A rod links the diaphragm of an air regulator to the poppet below it. Heights count from the poppet's top with the valve shut.
- The poppet has a 2.4 mm bore right through. The rod is fixed to it for good and moves down 1.5 mm with it.
- Air flows up a 7 mm throat round the rod from 0.8 mm and leaves sideways between 2.8 and 8.8 mm. Keep at least 30 mm² open in the throat below that outlet.
- A 4.25 mm bore guides the rod from 15.5 to 20.25 mm.
- Above it is a rubber gasket with a 1.5 mm hole. Backed off, its face is at 23.55 mm and must stand 0.8 mm clear of the rod. In use the rod closes the hole.
- The closed space under the poppet needs outlet pressure, through the poppet's bore.
- The largest push is 14 N of spring at full stroke plus 15 bar on 16 mm², or 38 N.
- Make 50,000 a year; we have bar lathes.

The load is only 38 N, so air flow and length decide the shape. The rod is turned from 4 mm brass C360 bar, which runs in the 4.25 mm guide as it comes.

Left at 4 mm, it would leave π/4 × (7² - 4²) = 26 mm² in the throat. A 3 mm waist over the lowest 9.5 mm raises that to 31 mm².

From the poppet's top the rod measures 22.75 mm, which gives the 0.8 mm gap under the gasket. Its end has a 0.2 mm chamfer and a 3.6 mm flat that covers the 1.5 mm hole.

A knurled foot, 3 mm long and 2.41 mm across, presses into the poppet's bore. The waist's shoulder lands on the poppet and takes the push.

A 1.2 mm hole up the foot meets a 1 mm cross hole in the waist, just above the poppet. They carry outlet pressure to the space below. The section left at the cross hole is 4.1 mm², so 38 N gives 9 MPa.

The model, in OpenSCAD:

```openscad
// Push rod. The holes in its foot let the outlet pressure through the poppet, which balances it.

$fn = 96;

EDGE = 0.3;
RING_TOP = 20.5;
BEAD_GLAND = 1.6;
MEMBRANE = 1.05;
STUD_L = 4;
GASKET_LIP = 0.8;
BITE = 0.2;
FREE_TRAVEL = 1;  // backed off, the diaphragm holds the relief gasket off the rod, so that the outlet vents to zero
SEAT_Z = -6;
ROD_D = 4;
ROD_FOOT_D = 2.41;
ROD_FOOT = 3;
BALANCE_D = 1.2;
BALANCE_CROSS_D = 1;
BALANCE_Z = 1.5;
ROD_WAIST_D = 3;  // leaves the throat open round the rod
ROD_WAIST_L = 9.5;
DIAPHRAGM_Z = RING_TOP - BEAD_GLAND;
PLATE_Z = DIAPHRAGM_Z + FREE_TRAVEL + MEMBRANE;
GASKET_Z = PLATE_Z - STUD_L + GASKET_LIP;
ROD_Z = SEAT_Z + BITE;
ROD_L = GASKET_Z - FREE_TRAVEL + BITE - ROD_Z;
eps = 0.01;

module rod_body() {
    r = ROD_FOOT_D / 2;  // knurled, drawn plain
    rotate_extrude()
        polygon([
            [0, -ROD_FOOT],
            [r - EDGE / 2, -ROD_FOOT],
            [r, EDGE - ROD_FOOT],
            [r, 0],
            [ROD_WAIST_D / 2, 0],
            [ROD_WAIST_D / 2, ROD_WAIST_L],
            [ROD_D / 2, ROD_WAIST_L],
            [ROD_D / 2, ROD_L - BITE],
            [ROD_D / 2 - BITE, ROD_L],
            [0, ROD_L]
        ]);
}

module push_rod() {
    difference() {
        rod_body();
        translate([0, 0, -ROD_FOOT - eps])
            cylinder(d = BALANCE_D, h = ROD_FOOT + BALANCE_Z + BALANCE_D + eps);
        translate([0, 0, BALANCE_Z])
            rotate([0, 90, 0])
                cylinder(d = BALANCE_CROSS_D, h = ROD_D, center = true);
    }
}

push_rod();
```
